Dry mix is tipped from bags through a vibrating sieve, and this wall has to hold it and guide it down to an agitator; 150 are needed a year. Measured up from its foot, the wall stands on a flat ring of 340 mm bore and 406 mm outside, surrounds a 476 mm sieve at 217 mm, and meets a rim ring of 516 mm bore and 542 mm outside at 269 mm. It holds up to 1 kN of abrasive mix, carries the sieve with up to 400 N of bags on it, and rests on four rubber mounts through feet welded to its outside.

The three neighbours lie close to one straight cone, so the wall can be rolled from a single flat blank with one butt seam. No press tool is needed.

It starts at 184 mm inside radius on the foot ring and leans out by 15.5°, reaching 258 mm at the rim. At the sieve it is 244 mm, which leaves 6 mm all round. The wall stands at over 74° to the floor, steep enough for dry mix to slide.

The load hardly stresses it: 270 mm of mix press with about 5 kPa, under 1 MPa round the wall. The 2.5 mm of DC01 sheet are there for abrasion, and for welding to the rings and feet. The seam is drawn with a 0.5 mm gap for the weld.

The part in CadQuery (millimetres):

```python
"""Hopper."""

from math import cos, radians, sin, tan
import cadquery as cq

SHELL_T = 2.5
HOPPER = (184, 15.5, 269)
SEAM_GAP = 0.5


def rolled(r, lean, height):
    """A cone of sheet; its butt-welded seam lies on +x."""
    a = radians(lean)
    dx, dz = SHELL_T * cos(a), SHELL_T * sin(a)
    flare = (height - dz) * tan(a)
    seam = (
        cq.Workplane("XY", origin=(0, 0, -1))
        .box(2 * r, SEAM_GAP, height + 2, centered=(False, True, False))
    )
    return (
        cq.Workplane("XZ")
        .polyline([
            (r, dz),
            (r + dx, 0),
            (r + dx + flare, height - dz),
            (r + flare, height),
        ])
        .close()
        .revolve(360, (0, 0), (0, 1))
        .cut(seam)
    )


result = rolled(*HOPPER)
```
